Users of a desk lamp need a grip for the screw that clamps its swivelling arm. The screw is an M5 x 30 hexagon screw, lying level, with a head 8 mm across flats and 3.5 mm high. Take the underside of the head as the datum.

When the screw is tight, the post that it enters begins 20.6 mm inboard of the datum, and at least 20 mm of the screw's end must stay bare. The rounded edge of the lamp's base passes 19 mm below the screw's axis, about 6 mm inboard of the datum, and the grip has to turn past it.

Fingers will put up to 1 N m on it, in either direction. It is in plain sight, indoors, and gets wiped clean. We need 20,000 a year.

The grip must pass 1 N m to a small hexagon and turn freely above the base. I mould it in ABS straight over the screw's head, so the hexagon carries the torque and nothing has to be fitted later.

Three lobes reach 17.5 mm from the axis, which leaves 1.5 mm above the base. At about 15 mm radius, 1 N m is 67 N, or 22 N on each lobe.

A solid knob 13 mm thick would sink and cool slowly, so it is cored from the post's side to a 2 mm wall and roof, with 4 degrees of draft. A 14 mm boss surrounds the head and leaves over 2 mm of plastic at the hexagon's corners. Above the head lie 3.5 mm. An 11 mm sleeve holds the shank and ends 7.5 mm inboard of the datum, so 22.5 mm of screw stays bare. The outer edge is rounded by 1.2 mm for the fingers.

The part in OpenSCAD (millimetres):

```openscad
// Lock knob. Moulded over the head of the lock screw, which bears at z = 0.

$fn = 96;
eps = 0.01;

WALL = 2;
DRAFT = 1;
KNOB_R = 17.5;
KNOB_T = 13;
KNOB_RIM = -6;
KNOB_DRAFT = 4;
KNOB_FILLET = 1.2;
LOCK_D = 5;

notch_at = KNOB_R + 7;
notch_r = 13;
corner_r = 4;
corner_at = KNOB_R - corner_r;
// polar angle of a corner's centre, and the direction from there to the notch's centre
a = 60 - acos((pow(corner_at, 2) + pow(notch_at, 2) - pow(notch_r + corner_r, 2))
              / (2 * corner_at * notch_at));
b = atan2(notch_at * sin(60) - corner_at * sin(a),
          notch_at * cos(60) - corner_at * cos(a));

function polar(r, angle) = r * [cos(angle), sin(angle)];

// Points of an arc, without its last one, where the next arc starts.
function arc(centre, r, from, to) =
    let (n = ceil(abs(to - from) / 360 * $fn))
    [for (i = [0 : n - 1]) centre + polar(r, from + (to - from) * i / n)];

// The three-lobed outline, drawn in by inset.
function lobes(inset = 0) = [
    for (c = [0, 120, 240])
        let (n = c + 120)
        each concat(
            arc([0, 0], KNOB_R - inset, c - a, c + a),
            arc(polar(corner_at, c + a), corner_r - inset, c + a, c + b),
            arc(polar(notch_at, c + 60), notch_r + inset, c + b + 180, n - b + 180),
            arc(polar(corner_at, n - a), corner_r - inset, n - b, n - a)
        )
];

// How far the draft has drawn the outline in at height z.
function drawn_in(z) = (z - KNOB_RIM) * tan(KNOB_DRAFT);

// The lobed outline drawn up through sections of [inset, z].
module prism(sections) {
    n = len(lobes());
    last = len(sections) - 1;
    polyhedron(
        points = [for (s = sections) for (p = lobes(s[0])) [p[0], p[1], s[1]]],
        faces = concat(
            [[for (i = [0 : n - 1]) i]],
            [for (k = [0 : last - 1]) for (i = [0 : n - 1])
                let (j = (i + 1) % n)
                [k * n + i, (k + 1) * n + i, (k + 1) * n + j, k * n + j]],
            [[for (i = [n - 1 : -1 : 0]) last * n + i]]
        ),
        convexity = 6
    );
}

module knob() {
    fillet_z = KNOB_RIM + KNOB_T - KNOB_FILLET;
    fillet_inset = drawn_in(fillet_z) + KNOB_FILLET / cos(KNOB_DRAFT);
    steps = $fn / 4;
    cavity_top = KNOB_RIM + KNOB_T - WALL;

    difference() {
        prism(concat(
            [[0, KNOB_RIM]],
            [for (i = [0 : steps])
                let (t = KNOB_DRAFT + (90 - KNOB_DRAFT) * i / steps)
                [fillet_inset - KNOB_FILLET * cos(t), fillet_z + KNOB_FILLET * sin(t)]]
        ));
        prism([for (z = [KNOB_RIM - eps, cavity_top]) [WALL + drawn_in(z), z]]);
    }
}

// round boss over the screw, in two steps that narrow toward the rim
module boss() {
    slope = tan(DRAFT);
    boss_top = KNOB_RIM + KNOB_T - 1;
    boss_step = -2;
    boss_end = KNOB_RIM - 1.5;

    rotate_extrude()
        polygon([
            [0, boss_top],
            [14 / 2, boss_top],
            [14 / 2 - (boss_top - boss_step) * slope, boss_step],
            [11 / 2, boss_step],
            [11 / 2 - (boss_step - boss_end) * slope, boss_end],
            [0, boss_end]
        ]);
}

// lock screw: hexagon head and shank
module lock_screw() {
    cylinder(h = 3.5, d = 8 / cos(30), $fn = 6);
    translate([0, 0, -30])
        cylinder(h = 30 + eps, d = LOCK_D);
}

difference() {
    union() {
        knob();
        boss();
    }
    lock_screw();
}
```
